Each end of a grapple's cylinder hangs on a 50 mm pin, through two bronze bushes of 55 mm outside diameter and 40 mm length, centred 36 mm either side of the middle plane. This part holds the bushes. It joins a backing block on the cylinder's axis, which is 105 mm long at one end of the cylinder and 116 mm at the other, and can start 12 to 15 mm from the pin's axis. Neighbouring faces lie 73 mm from the middle plane on both sides and must not rub. The cylinder pushes with 159 kN and pulls with 119 kN, at every grip. When the jaws are forced from outside, its holding valve traps the oil up to 300 bar, which makes 191 and 143 kN. Grease must reach both bushes from one nipple with an M10 x 1 thread. It works in dust and rain, and 400 are made a year.

The push goes straight into the backing block, so the pull is the harder case: the free half of the ring carries it in bending. A wall of 10 mm, 75 mm outside and 55 mm inside, is estimated to see about 220 MPa at 119 kN, and 265 at 143 kN. This is still to be tested; S355 bar of this thickness yields at about 325.

The tube is 144 mm long, with 1 mm of play to the face at each side. It runs on 16 mm past each bush, and these ends share the load instead of leaving a bush on the rim. Each bush carries 79,500 / (50 x 40) = 40 MPa, and 48 when the jaws are forced.

The 32 mm between the bushes is the grease chamber, and the nipple's thread enters it at the middle. Two rings, 3 mm wide and 1 mm deep, are turned in the outside at 55 mm. The bore is finished and honed after welding.

The part in build123d (millimetres):

```python
"""Cylinder eye. One at each end of the cylinder. Its bushes lie over the backing block, and its ends run on past them and share their load."""

from build123d import *

def section(outside, inside=None):
    """Half section of a round piece about z, from (diameter, z) points of its outside and its bore, both with rising z."""
    inside = inside or [(0, outside[0][1]), (0, outside[-1][1])]
    with BuildSketch(Plane.XZ) as sketch:
        with BuildLine():
            Polyline(*dict.fromkeys((d / 2, z) for d, z in outside + inside[::-1]), close=True)
        make_face()
    return sketch.sketch


def shaft(d, z0, z1, lead=1):
    """A diameter with a chamfer at each end."""
    return [(d - 2 * lead, z0), (d, z0 + lead), (d, z1 - lead), (d - 2 * lead, z1)]


def bore(d, z0, z1, lead=1):
    """A bore with a lead-in at each end."""
    return [(d + 2 * lead, z0), (d, z0 + lead), (d, z1 - lead), (d + 2 * lead, z1)]


def plain(d, z0, z1):
    return [(d, z0), (d, z1)]


def groove(d, floor, middle, width):
    """A groove in the diameter d."""
    return [(d, middle - width / 2), *plain(floor, middle - width / 2, middle + width / 2), (d, middle + width / 2)]


def hole(at, way, *steps, point=True):
    """What is cut from a place along a direction: steps of (diameter, depth), the last ending in the drill's point."""
    tops = [0, *(depth for _, depth in steps)]
    wall = [p for (d, depth), top in zip(steps, tops) for p in plain(d, top, depth)]
    tip = [(0, tops[-1] + 0.3 * steps[-1][0])] if point else []
    with BuildPart() as cut:
        revolve(section(wall + tip), Axis.Z)
    return Plane(at, z_dir=way) * cut.part


HEAVY = 25  # thickness of the timing bars, the two plates beside the eye at the rod's end
M10X1 = (10, 1)
TIMING_OUTER = 98
TIMING_INSIDE = TIMING_OUTER - HEAVY
END_PLAY = 1  # beside each eye
EYE_HALF = TIMING_INSIDE - END_PLAY  # of every tube that lies between the timing bars
PIVOT_D, CYLINDER_PIN_D = 40, 50
BUSH_SEAT = {PIVOT_D: 44, CYLINDER_PIN_D: 55}
EYE_D = 75  # its wall carries the rod's pull
EYE_SEAMS_AT, EYE_SEAM_W, EYE_SEAM_D = (-55, 55), 3, EYE_D - 2

rim = shaft(EYE_D, -EYE_HALF, EYE_HALF)
seams = [p for z in EYE_SEAMS_AT for p in groove(EYE_D, EYE_SEAM_D, z, EYE_SEAM_W)]
with BuildPart() as eye:
    revolve(section(rim[:2] + seams + rim[2:], bore(BUSH_SEAT[CYLINDER_PIN_D], -EYE_HALF, EYE_HALF)), Axis.Z)
    add(hole((0, 0, 0), (1, 0, 0), (M10X1[0], EYE_D / 2)), mode=Mode.SUBTRACT)

result = eye.part
```
